An air shower's nozzles are aimed by hand. Design the moving part: it swivels in a socket and ends in a spout of 30 bore, through which filtered air leaves at 25 m/s.

Datum: the centre of swivel, z toward the user.
- In front, it bears on a round seat mouth 61.5 across at z 18.7, in sheet 0.8 thick.
- Behind, a soft sponge ring of 68 bore, between z -14 and -8, presses it forward and seals it. Air arrives from behind.
- It must tilt 30 degrees every way, stay sealed there, and go no further.
- The panel's face is at z 30.7. Nothing should stand out more than 20 from it.

The sponge holds it with 0.6 N m, and about 15 N of finger force should turn it. People touch it and wipe it with isopropanol. It is in full view. 3,600 a year.

Seat and centre fix the sphere: √(30.75² + 18.7²) gives a radius of 36. The rest follows from the tilt.

At the back I cut the sphere off 55 degrees behind its equator. Tilted by 30, that rim comes up to 25 degrees on one side, while the sponge ends at 23, so the seal holds. The opening there is 40 across, so the 30 bore stays the narrowest place.

The spout's tip is 42 from the centre. There, 0.6 N m takes 14 N, and the tip stands at most 14 out of the panel. At 30 degrees the spout's root, with its 3 mm fillet, meets the seat's edge, which makes the stop without another part.

A hollow ball with both ends narrower than its middle can't be drawn off a plain punch. I have it spun from 0.8 stainless 304 over a split mandrel, with two anneals, and polished for looks, wiping and an easy glide on the seat.

The part in OpenSCAD (millimetres):

```openscad
// Nozzle ball.

$fn = 180;

NOZZLE_BORE = 30;
NOZZLE_T = 0.8;
BALL_R = 36;
SPOUT = 42;      // spout's tip from the centre
BALL_RIM = -55;  // latitude of the inlet's rim
FILLET = 3;      // outside, between ball and spout

neck = NOZZLE_BORE / 2 + NOZZLE_T;

// Both fillets of the wall share this centre.
fillet_lat = acos((neck + FILLET) / (BALL_R + FILLET));
fillet_centre = (BALL_R + FILLET) * [cos(fillet_lat), sin(fillet_lat)];

ball_steps = 60;
fillet_steps = 20;

function polar(r, a) = r * [cos(a), sin(a)];
function reverse(points) = [for (i = [len(points) - 1 : -1 : 0]) points[i]];

// One side of the wall, from the inlet's rim to the spout's tip, t inside the outer skin.
function skin(t) = concat(
    [for (i = [0 : ball_steps])
        polar(BALL_R - t, BALL_RIM + (fillet_lat - BALL_RIM) * i / ball_steps)],
    [for (i = [1 : fillet_steps])
        fillet_centre + polar(FILLET + t, 180 + fillet_lat * (1 - i / fillet_steps))],
    [[neck - t, SPOUT]]
);

module ball() {
    rotate_extrude()
        polygon(concat(skin(0), reverse(skin(NOZZLE_T))));
}

ball();
```
